This is the main plate of a vacuum fork that carries 200 mm silicon wafers (53 g) on a robot. 300 a year. Datum: centre of the wrist's screw pattern.

- Wrist, above: four M5 screws, 30 mm across × 22 mm along; vacuum outlet at the datum, 0.6 bar below atmosphere, in an O-ring 10 mm outside. Its housing starts 17 mm behind the datum.
- Wafer, above: centre 142 mm ahead, back level with the wrist face within 0.3 mm under load. It must be held by vacuum, and stay on at rest without it.
- Station: a 130 mm chuck rises under the wafer's centre. Ahead of that centre, stay inside the wafer's edge.
- Below: a thin bonded cover can close air passages.
- Only ceramic may touch the wafer.
- A 25 N knock anywhere must not bend it permanently.
- At most 80 g and 5 mm thick.
- The shop works metal and has no kiln.

Ceramic contact without a kiln points to aluminium 6061-T6, hard anodised: a skin of alumina on a core that survives knocks. The blank is laser cut, milled evenly from both faces to stay flat, and lapped last.

Two tines splay at 20° round the chuck, leaving a 141 mm circle free, and end 3.9 mm inside the wafer's edge. A tongue carries the third pad, so the wafer's centre lies within the triangle of supports.

The blade is 3 mm thick. The tines are 19 mm wide at the root, where a 25 N knock at the tip gives about 155 MPa, below yield, and taper to 10 mm.

Pads and mounting land stand 0.4 mm proud in one plane, so one lapping pass levels them. Three 16 × 4 mm pockets hold with 182 mm² × 0.06 N/mm² = 10.9 N. A channel 4 mm wide and 0.8 mm deep in the back links their ports to the inlet, ready for the cover.

The model, in CadQuery:

```python
"""Fork body, drawn upside down: pads and mounting land lie on z = 0, and the back is up.

x runs across the fork, y = 0 is the rear edge, and the tines point to -y.
The centre of the screw pattern, the brief's datum, is at (0, -16, 0).
"""

from math import cos, radians, sin, tan
import cadquery as cq

BLADE_T = 3
EDGE_R = 0.3
BASE_DEPTH = 37             # rear edge to the bottom of the notches
REAR_R = 4
NOTCH_R = 4
TONGUE_W = 30
TONGUE_END = 80             # from the rear edge
TONGUE_R = 4
TINE_ROOT_X = 38
TINE_ANGLE = 20
TINE_L = 152
TINE_ROOT_W = 19
TINE_TIP_W = 10
TIP_R = 2
HOLE_D = 5.5
HOLE_PITCH_X = 30
HOLE_PITCH_Y = 22
HOLE_EDGE = 5               # rear edge to the rear row
HOLE_CHAMFER = 0.3
PAD_H = 0.4
PAD_EDGE_R = 0.2
PAD_RIM = 1.5               # the wafer seals on this rim
POCKET_L = 16
POCKET_W = 4
TINE_PAD_AT = 140           # from the root of the tine
TONGUE_PAD_AT = 73          # from the rear edge
LAND_W = 44
LAND_L = 32
LAND_EDGE = 1               # from the rear edge
LAND_R = 4
CHANNEL_W = 4
CHANNEL_DEPTH = 0.8
CHANNEL_FLOOR_R = 0.3
CHANNEL_BEND_R = 8
PORT_D = 3                  # the inlet and the three suction ports
BACK_Z = PAD_H + BLADE_T
PAD_L = POCKET_L + 2 * PAD_RIM
PAD_W = POCKET_W + 2 * PAD_RIM
POCKET_RUN = POCKET_L - POCKET_W
SIDES = (-1, 1)


def on_tine(along, across=0, side=1):
    """A place on a tine: along its centre line from the root, and outward from that line."""
    a = radians(TINE_ANGLE)
    return (side * (TINE_ROOT_X + along * sin(a) + across * cos(a)), -BASE_DEPTH - along * cos(a) + across * sin(a))


def tine_edge(along, edge):
    """A place on the outer (1) or inner (-1) edge of the right tine."""
    width = TINE_ROOT_W + (TINE_TIP_W - TINE_ROOT_W) * along / TINE_L
    return on_tine(along, edge * width / 2)


def tine_edge_at(y, edge):
    """Where that edge crosses the line at y."""
    (x0, y0), (x1, y1) = tine_edge(0, edge), tine_edge(TINE_L, edge)
    return (x0 + (x1 - x0) * (y - y0) / (y1 - y0), y)


INLET = (0, -HOLE_EDGE - HOLE_PITCH_Y / 2)
HOLES = [(side * HOLE_PITCH_X / 2, INLET[1] + row * HOLE_PITCH_Y / 2) for side in SIDES for row in SIDES]
TONGUE_PORT = (0, -TONGUE_PAD_AT)
TINE_PORTS = [on_tine(TINE_PAD_AT - POCKET_RUN / 2, side=side) for side in SIDES]   # at the rear end of each pocket, so that the cover can end short of the tips
SUCTION_PORTS = [TONGUE_PORT, *TINE_PORTS]
PADS = [
    cq.Location(cq.Vector(*TONGUE_PORT)),
    *(
        cq.Location(cq.Vector(*on_tine(TINE_PAD_AT, side=side)), cq.Vector(0, 0, 1), side * (90 + TINE_ANGLE))
        for side in SIDES
    ),
]


def blade():
    """The plain blade in the plan of the fork: base, tongue and two tines."""
    right = [
        ((TONGUE_W / 2, -TONGUE_END), TONGUE_R),
        ((TONGUE_W / 2, -BASE_DEPTH), NOTCH_R),
        (tine_edge_at(-BASE_DEPTH, -1), NOTCH_R),
        (tine_edge(TINE_L, -1), TIP_R),
        (tine_edge(TINE_L, 1), TIP_R),
        (tine_edge_at(0, 1), REAR_R),
    ]
    corners = right + [((-x, y), r) for (x, y), r in reversed(right)]
    plate = (
        cq.Workplane("XY", origin=(0, 0, PAD_H))
        .polyline([place for place, _ in corners])
        .close()
        .extrude(BLADE_T)
    )
    for (x, y), r in corners:
        plate = plate.edges(cq.selectors.NearestToPointSelector((x, y, PAD_H + BLADE_T / 2))).fillet(r)
    return plate


def slots(length, width):
    """A slot at each of the three pads, as high as the pads."""
    return cq.Workplane("XY").pushPoints(PADS).slot2D(length, width).extrude(PAD_H)


def tine_channel():
    """The centre line of the channel: from one tine's port over the inlet to the other's."""
    knee_x = TINE_ROOT_X - (BASE_DEPTH + INLET[1]) * tan(radians(TINE_ANGLE))
    places = [TINE_PORTS[0], (-knee_x, INLET[1]), (knee_x, INLET[1]), TINE_PORTS[1]]
    return cq.Wire.makePolygon([cq.Vector(*place) for place in places]).fillet(CHANNEL_BEND_R)


def channel():
    """The space of the vacuum channel, with its branch down the tongue; its floor is on z = 0."""
    branch = (
        cq.Workplane("XY")
        .moveTo(-CHANNEL_W / 2, INLET[1])
        .lineTo(-CHANNEL_W / 2, TONGUE_PORT[1])
        .threePointArc((0, TONGUE_PORT[1] - CHANNEL_W / 2), (CHANNEL_W / 2, TONGUE_PORT[1]))
        .lineTo(CHANNEL_W / 2, INLET[1])
        .close()
        .extrude(CHANNEL_DEPTH)
    )
    return (
        cq.Workplane("XY", obj=tine_channel())
        .toPending()
        .offset2D(CHANNEL_W / 2)
        .extrude(CHANNEL_DEPTH)
        .union(branch)
        .faces("<Z")
        .edges()
        .fillet(CHANNEL_FLOOR_R)
    )


# Blade, with its outline rounded on both faces so that it sheds no chips
body = blade().faces("|Z").edges().fillet(EDGE_R)

# Mounting land and suction pads
land = (
    cq.Workplane("XY", origin=(0, -LAND_EDGE - LAND_L / 2, 0))
    .rect(LAND_W, LAND_L)
    .extrude(PAD_H)
    .edges("|Z")
    .fillet(LAND_R)
)
body = (
    body.union(land)
    .union(slots(PAD_L, PAD_W))
    .cut(slots(POCKET_L, POCKET_W))
    .faces("<Z")
    .edges()
    .fillet(PAD_EDGE_R)
)

# Vacuum channel in the back
body = body.cut(channel().translate((0, 0, BACK_Z - CHANNEL_DEPTH)))

# Inlet, which an O-ring in the wrist seals on the land, and suction ports
body = body.cut(
    cq.Workplane("XY").pushPoints([INLET, *SUCTION_PORTS]).circle(PORT_D / 2).extrude(BACK_Z)
)

# Mounting holes, chamfered at both mouths
body = body.cut(cq.Workplane("XY").pushPoints(HOLES).circle(HOLE_D / 2).extrude(BACK_Z))
body = (
    body.edges("%CIRCLE")
    .filter(lambda e: abs(e.radius() - HOLE_D / 2) < 1e-4)
    .chamfer(HOLE_CHAMFER)
)

result = body
```
